- One of two front legs between a drone's body and its landing skids.
- Datum: the leg's top point under the body. From there the axis runs 128 mm outboard, 97 mm forward and 320.5 mm down to the skid's axis, 358.5 mm in all.
- Upper socket: 16.2 mm bore, from 12 to 42 mm along the axis. An M3 cross bolt passes at 32 mm.
- Lower socket: 16.3 mm bore, with its seat 15.5 mm short of the skid's axis. The strut is glued into both sockets; in the lower one only the glue holds it.
- Hard landing: 355 N up and 65 N outward at the skid. A rear leg of about twice the bending stiffness stands on the same skid. It leans the other way, so fore-and-aft bending mostly cancels, and it shares the sideways bending.
- The leg should spring, and must be replaceable with a saw and a drill.
- Wet grass and grit. 100 a year.

A saw and a drill must be enough, so the strut is a plain drawn tube, 16 × 0.5 mm and 331 mm long. One 3.1 mm hole goes through both walls, 20 mm from the top end.

The upright load acts 113 mm outboard of the upper socket's mouth: 355 × 113 = 40 N m. On a section modulus of 91.5 mm³ that is 438 MPa, which asks for 7075-T6 with its yield of about 503 MPa.

The side load adds 65 N × 283 mm = 18 N m. Without help sideways, the strut would then reach 640 MPa and yield, so it depends on the rear leg taking a share through the skid. That is the price of a light, springy leg, and drop tests must confirm it.

CAD program (CadQuery, mm):

```python
"""Front strut. x runs down the leg's axis from the tube's top end, which lies 12 mm below the datum along that axis."""

import cadquery as cq

ARM_Z = 358
BLOCK_LOW = -22
BOTTOM_T = 2.5
FLOOR_Z = ARM_Z + BLOCK_LOW
BELLY_Z = FLOOR_Z - BOTTOM_T
SKID_X = 218
LEG_WALL = 0.5
FOOT_D = 26
SKID_Z = FOOT_D / 2
LEGS = {"Front": ((90, -45), -142, 16), "Rear": ((111, 62), 120, 20)}  # top, place on the skid, strut diameter
LEG_SEAT = 12
LEG_BOLT = 32
TEE_SEAT = 15


def make_tube(d, wall, length, holes=(), hole_d=0):
    """Tube along x."""
    tube = cq.Workplane("YZ").circle(d / 2).circle(d / 2 - wall).extrude(length)
    if holes:
        bores = cq.Workplane("XY").pushPoints([(x, 0) for x in holes]).circle(hole_d / 2).extrude(d, both=True)
        tube = tube.cut(bores)
    return tube


def leg(which, side=1):
    """Top and foot of a strut's axis."""
    (x, y), skid_y, d = LEGS[which]
    return cq.Vector(side * x, y, BELLY_Z), cq.Vector(side * SKID_X, skid_y, SKID_Z)


def strut_length(which):
    top, foot = leg(which)
    return round((top - foot).Length - LEG_SEAT - TEE_SEAT)


which = "Front"

result = make_tube(LEGS[which][2], LEG_WALL, strut_length(which), [LEG_BOLT - LEG_SEAT], 3.1)
```
